A plastic lid over hot rice hangs on two arms, one at each side, and this is the right one; 1,200 a year. Take the hinge axis as datum, with y to the rear and z up when the lid is shut. The hinge's shaft is 8 mm round with two flats 6 mm apart, and the arm must turn with it. The fixed post beside it has its outer face at x 160 from the machine's middle. Lid bosses for 4.2 mm screws end at z -2, at x 152.5, y -175 and y -50. A stop with M5 thread at y -21, z -9 meets the post when the lid is 92° open. Someone may then push the lid's edge, 470 mm from the hinge, with 40 N, half of it on this arm. Steam condenses here.

The hard case is the stop. 20 N at 470 mm, held with a lever of only 21 mm about the hinge, presses on it with 440 N, far too much for a plastic lid wall. A metal arm has to spread it.

I use 2 mm stainless 304, cut by laser and bent once to an angle. The web stands at x 161, 1 mm outside the post. The flange below it is 17 mm wide and carries the two screws, 125 mm apart. That spacing keeps the force at each boss under 70 N.

Behind the flange only the web carries, 28 mm high. There the moment is 20 N × 439 mm = 8.8 N m, and the stress 8.8 N m / 261 mm³ = 34 MPa.

The hinge hole is 8.2 mm with flats, so the laser cuts the drive for the shaft and no key is needed. A 6.4 mm hole takes a clinch nut for the stop screw.

The model, in build123d:

```python
"""Right hinge arm, shown with the lid shut. The origin is the machine's own, on the table; the hinge axis lies at y 235, z 574."""

from functools import cache
from build123d import *

CLEAR = {3: 3.4, 4: 4.5, 5: 5.5, 6: 6.6}
CLINCH = {3: (4.2, 6.3, 1.5), 4: (5.4, 7.9, 2.0), 5: (6.4, 8.7, 2.0), 6: (8.7, 11.0, 4.0)}  # hole, body, height
SHEET = 2.0
HINGE_Y = 235
HINGE_Z = 574
ARM_X = 161
ARM_Z = 570
ARM_DEPTH = 28
ARM_SCREWS = [(x, y) for x in (-152.5, 152.5) for y in (60, 185)]
HINGE_SHAFT_D = 8
LID_STOP = (-21, -9)


def level(z):
    return Plane.XY.offset(z)


def along(x):
    """The upright plane at x, with y and z as its coordinates; its normal points to the right."""
    return Plane.YZ.offset(x)


def rod(start, way, length, d):
    return Solid.make_cylinder(d / 2, length, Plane(start, z_dir=way))


def rounded_polygon(plane, corners, inset=0.0):
    """A polygon of (u, v) or (u, v, radius) corners, drawn in by inset."""
    with BuildSketch(plane) as outline:
        Polygon(*[c[:2] for c in corners], align=None)
        for c in (c for c in corners if len(c) > 2):
            fillet(outline.vertices().sort_by_distance((*c[:2], 0))[0], c[2])
        if inset:
            offset(amount=-inset, kind=Kind.INTERSECTION)
    return outline.sketch


def flange(start, end, out, turn, length, t=SHEET):
    """A flange bent square at a radius of t. start, end: the sheet's edge, on the face inside the bend; out: where the sheet would run on; length: outside."""
    out, turn = Vector(out), Vector(turn)
    with BuildPart() as part:
        with BuildSketch(Plane(start, out, out.cross(turn))):
            with Locations((0, t)):
                Circle(2 * t)
                Circle(t, mode=Mode.SUBTRACT)
                Rectangle(2 * t, 2 * t, align=(Align.MIN, Align.MAX), mode=Mode.INTERSECT)
            with Locations((t, t)):
                Rectangle(t, length - 2 * t, align=Align.MIN)
        run = Vector(end) - Vector(start)
        extrude(amount=run.length, dir=run.normalized())
    return part.part


def holes(plane, places, d, reach=8):
    """Round holes through a sheet that lies at or near the plane."""
    return [rod(plane.from_local_coords((u, v, -reach)), plane.z_dir, 2 * reach, d) for u, v in places]


def keyed_section(plane, d):
    """Round with two flats: the ends of the torque hinges."""
    with BuildSketch(plane) as section:
        Circle(d / 2)
        Rectangle(d - 2, d, mode=Mode.INTERSECT)
    return section.sketch


def on_hinge(x):
    return Plane((x, HINGE_Y, HINGE_Z), (0, 1, 0), (1, 0, 0))


LID_STOP_AT = (HINGE_Y + LID_STOP[0], HINGE_Z + LID_STOP[1])


@cache
def make_right_hinge_arm():
    """An angle in the lid; it spreads the stop's force over two bosses."""
    front, rear, low, (y, z) = ARM_SCREWS[0][1] - 15, ARM_SCREWS[1][1] + 13, ARM_Z + 2 * SHEET, LID_STOP_AT
    outline = [(front, low), (y - 10, low, 2), (y - 8, z - 7.5, 6), (y + 8, z - 7.5, 6), (HINGE_Y + 7, HINGE_Z - 8, 5), (HINGE_Y + 7, HINGE_Z + 9, 6),
               (y + 4, low + ARM_DEPTH, 10), (rear - 40, low + ARM_DEPTH, 20), (front, low + 10, 3)]
    with BuildPart() as arm:
        extrude(rounded_polygon(along(ARM_X), outline), amount=SHEET, dir=(1, 0, 0))
        add(flange((ARM_X, front, low), (ARM_X, rear, low), (0, 0, -1), (-1, 0, 0), 17))
        extrude(keyed_section(on_hinge(ARM_X), HINGE_SHAFT_D + 0.2), amount=SHEET, mode=Mode.SUBTRACT)
        add(holes(along(ARM_X), [LID_STOP_AT], CLINCH[5][0], 3) + holes(level(ARM_Z), ARM_SCREWS, CLEAR[4], 3), mode=Mode.SUBTRACT)
    return arm.part


result = make_right_hinge_arm()
```
